Inside a robot's base, protective earth wires and cable screens must meet at one point that stays sound for years.

- Nine conductors: the incoming earth, two outgoing earths and six screen wires. Each has an M5 ring lug 1 mm thick and must come off without loosening another.
- Washers under the terminal screws are 10 across and 0.6 thick; the screws are M5 × 10.
- Mounting: two bare cast-iron bosses, 20 across and 3 high, with M6 threads 136 apart. Datum is the midpoint between them, on the boss faces.
- Fitted and wired from one side, in a room open on that side.
- Length up to 180, width up to 25.
- Some welding dust; no load but the screws.
- Yearly need: 400.

Nine separate screws in a row settle the shape: a straight flat bar. Brass conducts well and taps cleanly, and nickel plating keeps the contact faces from tarnishing.

The bar is 152 × 15 × 8, sawn from stock, then drilled and tapped in a jig. The M5 threads sit 13 mm apart, from −52 to +52, which leaves 3 mm between the 10 mm washers. At 8 mm thick the bar gives each screw 1.6 diameters of thread. A 10 mm screw through lug and washer comes out about 0.4 mm behind, within the 3 mm that the bosses leave free.

Two 6.6 mm holes at ±68 take the mounting screws. They stand 16 mm from the last terminals, so their heads can be reached with the lugs in place. The incoming earth wire earths the bar, and through the bare bosses the bar earths the base.

The model, in build123d:

```python
"""Earth rail."""

import math
from collections import namedtuple
from build123d import *

X, Y, Z = Vector(1, 0, 0), Vector(0, 1, 0), Vector(0, 0, 1)
DRILL_POINT = 118
PITCH = {3: 0.5, 4: 0.7, 5: 0.8, 6: 1, 8: 1.25, 10: 1.5, 12: 1.75, 16: 2}
CLEAR = {3: 3.4, 4: 4.5, 5: 5.5, 6: 6.6, 8: 9, 10: 11, 12: 13.5, 16: 17.5}
UP = (Align.CENTER, Align.CENTER, Align.MIN)
Holes = namedtuple("Holes", "at out d depth kind lead fine", defaults=("drill", 0, 0))


def frame(at, z, x=None):
    """A place with its z axis given."""
    z = Vector(z).normalized()
    x = Vector(x) if x is not None else Y if abs(z.X) > 0.9 else X
    return Plane(at, x - z * x.dot(z), z).location


def spot(place, *at):
    return (place * Pos(*at)).position


def spots(place, points):
    return [spot(place, x, y, 0) for x, y in points]


def seats(holes, grip=0):
    """Where the heads of the screws for these holes bear."""
    return [frame(Vector(at) + holes.out * grip, holes.out) for at in holes.at]


def run_out(d):
    """How far a tap drill goes beyond the thread."""
    return 2 * PITCH[d]


def cut_holes(table):
    """Cuts a table of holes into the part that is being built."""
    cutters = []
    for holes in table.values():
        r, lead = holes.d / 2, holes.lead
        section = [(0, 0), *([(r + lead, 0), (r, -lead)] if lead else [(r, 0)]), (r, -holes.depth)]
        if holes.kind == "tap":
            core = r - PITCH[holes.d] / 2
            section += [(core, -holes.depth), (core, -holes.depth - run_out(holes.d))]
        point = r / math.tan(math.radians(DRILL_POINT / 2)) if holes.kind == "blind" else 0
        cutter = Solid.revolve(polygon([*section, (0, section[-1][1] - point)], Plane.XZ), 360, Axis.Z)
        cutters += [place * cutter for place in seats(holes)]
    if cutters:
        add(cutters, mode=Mode.SUBTRACT)


def polygon(points, plane=Plane.XY):
    return Face(Wire.make_polygon([plane.from_local_coords(p) for p in points]))


def level(z):
    return Pos(0, 0, z)


RAIL_SIZE = (152, 15, 8)
RAIL_SCREWS = [(-68, 0), (68, 0)]
RAIL_TERMINALS = [(13 * k, 0) for k in range(-4, 5)]
RAIL_HOLES = {
    "screws": Holes(spots(level(RAIL_SIZE[2]), RAIL_SCREWS), Z, CLEAR[6], RAIL_SIZE[2]),
    "terminals": Holes(spots(level(RAIL_SIZE[2]), RAIL_TERMINALS), Z, 5, RAIL_SIZE[2], "tap through"),
}

with BuildPart() as rail:
    Box(*RAIL_SIZE, align=UP)
    cut_holes(RAIL_HOLES)

result = rail.part
```
